Three thin leads, 1.4, 1.6 and 2 mm thick, come down the flat back of a rising slide and must turn upward again into a free arch that rolls with the stroke. The piece that turns them is held by an M3 thread in the slide; from that screw, seen from the slide's front, the leads arrive 6.5 mm to the left and must leave 6.5 mm to the right, a 3.4 mm hole at 2 right and 8 up can stop it from turning, and a rail's end lies 10 below. A cover's pad bears on the slide's left edge, 9 from the screw and from 10 to 20 up, and reaches 2 mm behind the slide's back. A fixed bracket passes 8 mm behind the slide's back, the leads don't flex inside the piece, and 60 are needed a year.

What the leads need is a U-shaped channel that the slide itself closes. I print it in PA12 powder: the curved groove, the peg and the counterbore come in one piece, and 60 a year don't pay for a mould.

The groove has a middle radius of 6.5 mm. It is 2.2 mm wide, so the leads can only lie one behind the other: 2 + 1.6 + 1.4 = 5 mm in a depth of 5.3. They can't cross or change places.

The guide is 7.3 mm thick, which leaves 0.7 mm to the passing bracket. For that the screw's head must be sunk, in a counterbore 2 mm deep. The rounded lower end has a radius of 9 mm and clears the rail by 1 mm. The left wall ends 9 mm above the screw, 1 mm below the cover's pad. Carried on to the guide's top, its outside would lie 9 mm from the screw, as the pad does, so the two would touch with no gap, and a guide printed slightly large would hold the pad off the slide. Thinning the wall by 0.5 mm wouldn't surely do: screw and peg have 0.2 mm of play each way, which can tilt the guide's top 0.4 mm toward the pad, before any error of the print. So the groove's top 3 mm are open on the left, where the leads still run straight down.

On the right the outer wall is cut away just above the screw's level, so that the leads swing freely into their arch. A 3 mm peg in the slide's hole keeps the guide upright.

The part in CadQuery (millimetres):

```python
"""Cable guide, seen from the slide's front: x runs right, y up, and z = 0 lies on the slide's back, with the guide behind it.
The screw stands at GUIDE_AT, not at the origin."""

import cadquery as cq

CLEARANCE = {2: 2.4, 2.5: 2.9, 3: 3.4, 4: 4.5, 5: 5.5, 6: 6.6}
PIN_D = 3
COUNTERBORE = 6
GUIDE_AT, GUIDE_R, GUIDE_T, GUIDE_WAY, GUIDE_WALL, GUIDE_PEG = (-3, 3), 6.5, 7.3, (2.2, 5.3), 1.4, (-1, 11)
GUIDE_GRIP = 5.3


def brick(x, y, z):
    return cq.Workplane(origin=(x[0], y[0], z[0])).box(x[1] - x[0], y[1] - y[0], z[1] - z[0], centered=False)


(x, y), (wide, deep) = GUIDE_AT, GUIDE_WAY
inner, outer, top = GUIDE_R - wide / 2, GUIDE_R + wide / 2, GUIDE_PEG[1] + 4

way = (
    cq.Workplane("XY")
    .moveTo(x - outer, y + top)
    .lineTo(x - outer, y)
    .threePointArc((x, y - outer), (x + outer, y))
    .lineTo(x + outer, y + top)
    .lineTo(x + inner, y + top)
    .lineTo(x + inner, y)
    .threePointArc((x, y - inner), (x - inner, y))
    .lineTo(x - inner, y + top)
    .close()
    .extrude(-deep)
)

guide = (
    cq.Workplane("XY")
    .moveTo(x, y)
    .circle(outer + GUIDE_WALL)
    .extrude(-GUIDE_T)
    .union(brick((x - outer - GUIDE_WALL, x + inner), (y, top), (-GUIDE_T, 0)).edges("|Z").fillet(1))
    .cut(way)
    .cut(brick((x + inner, x + 2 * outer), (y + 1, top), (-GUIDE_T, 0)))  # the leads leave freely toward their arch
    .cut(brick((x - 2 * outer, x - outer), (y + 9, top), (-GUIDE_T, 0)))  # the left wall ends 1 below the cover's pad
    .union(cq.Workplane("XY").moveTo(*GUIDE_PEG).circle(PIN_D / 2).extrude(3))
    .faces("<Z")
    .workplane(origin=(x, y, -GUIDE_T))
    .cboreHole(CLEARANCE[3], COUNTERBORE + 0.5, GUIDE_T - GUIDE_GRIP)
)

result = guide
```
